Each film muscle of a robot leg pulls a joint through a thin braided line, 0.3 mm in diameter. This piece spreads the line's pull over the muscle's free end, a flat film area 90 mm wide and 13 mm long, to which it is bonded. The line runs in a V from two points on the piece to an eye on the centre line. The muscle pulls with 44 N, and at the steepest V each leg of the line carries up to 31 N. In one of the leg's packs the lines must first enter a 3.2 mm window on the centre line, only 27 mm ahead, and should not turn sharply there. Muscles are stacked every 2.2 mm, and their electrodes carry 8 kV. There are thirteen to a leg, or 39 a year.

With 2.2 mm from one muscle to the next, the plate has to be thin, and beside 8 kV it has to insulate. Phenolic laminate of 1 mm does both, and the laser cuts it without tooling.

The plate covers the whole bonding area, 90 x 13 mm, so the film is pulled evenly across its width. It projects another 3 mm past the film to carry the line. The holes are 1 mm in diameter and leave 1.5 mm of laminate ahead of them; 31 N over two shear planes of 1.5 x 1 mm is about 10 MPa. But the V also squeezes the plate between its outer holes, at the steepest with 22 N, and this sets the thickness: at 7 GPa, a strip 16 mm wide and 0.5 mm thick buckles over 44 mm at about 6 N, and the thin film glued to it can't be counted on for the rest. By the same sum 0.8 mm would bear about 24 N, which is hardly more than the load. The plate's 1 mm bears about 48 N without the film's help, and the margin is needed, as the line pulls near the strip's front edge and no laminate is quite flat. It still fits between muscles 2.2 mm apart.

Two pairs of holes let one plate serve every pack. The outer pair, 22 mm off centre, supports the film's width better. The inner pair, at 14 mm, is for the lines that enter the window: they arrive at about 27 degrees, where the outer pair would give 39 and rub harder on its edge. Corners are rounded to 2 mm, so that they don't cut the next film.

The part in build123d (millimetres):

```python
"""Tendon plate."""

from build123d import *

BAR_CORNER = 2
POUCH_W = 90
END_L = 13
PLATE_T = 1  # against buckling between the outer holes, which the V squeezes together
PLATE_EAR = 3
PLATE_HOLE = 1
TENDON_Y = 22
INNER_TENDON_Y = 14

with BuildPart() as part:
    with BuildSketch() as outline:
        with Locations(((END_L + PLATE_EAR) / 2, 0)):
            RectangleRounded(END_L + PLATE_EAR, POUCH_W, BAR_CORNER)
        with Locations(*[(END_L + PLATE_EAR / 3, y) for y in (-TENDON_Y, -INNER_TENDON_Y, INNER_TENDON_Y, TENDON_Y)]):
            Circle(PLATE_HOLE / 2, mode=Mode.SUBTRACT)
    extrude(amount=PLATE_T)

result = part.part
```
